- Closes the rear end of a servomotor's magnet rotor and gives a place to add balancing putty.
- Datum: the rear face of the rotor's laminations, which the part must keep from moving back. Their core is 29 mm across; the magnets around it reach 34.6 mm.
- Seat: a ground steel shaft, 17.53 mm, free for 8 mm behind the datum.
- Around it: the stator's bore of 36 mm, then winding ends of 40 mm bore. The next part on the shaft begins 13.8 mm behind the datum.
- It should draw as little of the magnets' flux as possible.
- 4,500 rpm. The rotor may run 100 K above room temperature, and the part must stay tight.
- One for each motor, 2,000 a year.

Staying tight when hot decides the material. On a 17.5 mm steel shaft an aluminium ring would lose 11e-6 x 17.5 x 100 = 0.02 mm of a 0.03 mm press fit. A steel ring grows with the shaft and keeps all of it. Free-cutting steel turns quickly from the bar, and the 17.5 mm bore is reamed.

Steel near magnets draws flux, so the shape keeps its distance. Only a 27 mm hub touches the laminations, inside the magnets. The 2 mm dish begins 5 mm behind them.

The dish is 34.6 mm across, level with the magnets and smaller than the stator's bore. Its rim is 1.5 mm thick and 3 mm deep and opens to the rear, where putty can be reached. Putty lies against the inside of the rim, so rotation presses it on instead of throwing it off.

The bore is 7 mm long, and the whole cup ends at 10 mm, 3.8 mm short of the next part.

The part in build123d (millimetres):

```python
"""Balancing cup."""

import math
from build123d import *

LEAD_IN = 0.5  # usual chamfer
ROTOR_NECK_D = 17.5
CORE_D = 29
MAGNET_T = 2.8
MAGNET_D = CORE_D + 2 * MAGNET_T
CUP_L, CUP_HUB_D, CUP_T, CUP_RIM, CUP_RIM_L = 7, 27, 2, 1.5, 3  # the dish stands back from the magnets, so that it draws little of their flux


def chamfered(outline):
    """The outline's points, with its chamfers cut."""
    points = []
    for k, (d, z, *size) in enumerate(outline):
        if not size:
            points.append((d, z))
            continue
        for other_d, other_z, *_ in (outline[k - 1], outline[(k + 1) % len(outline)]):
            share = size[0] / math.hypot((other_d - d) / 2, other_z - z)
            points.append((d + (other_d - d) * share, z + (other_z - z) * share))
    return points


def half_section(outline):
    """A closed outline as a sketch to revolve about z."""
    with BuildSketch(Plane.XZ) as section:
        Polygon(*[(d / 2, z) for d, z in chamfered(outline)], align=None)
    return section.sketch


def cup_outline(bore):
    """Hub, dish and rim; the hub bears on the laminations at z = 0."""
    rim_bore, back, end = MAGNET_D - 2 * CUP_RIM, CUP_L - CUP_T, CUP_L + CUP_RIM_L
    return [(CUP_HUB_D, 0, 0.3), (CUP_HUB_D, back), (MAGNET_D, back, 0.3), (MAGNET_D, end, 0.3), (rim_bore, end), (rim_bore, CUP_L), (bore, CUP_L, 0.3), (bore, 0, LEAD_IN)]


bore = ROTOR_NECK_D

with BuildPart() as cup:
    revolve(half_section(cup_outline(bore)), Axis.Z)

result = cup.part
```
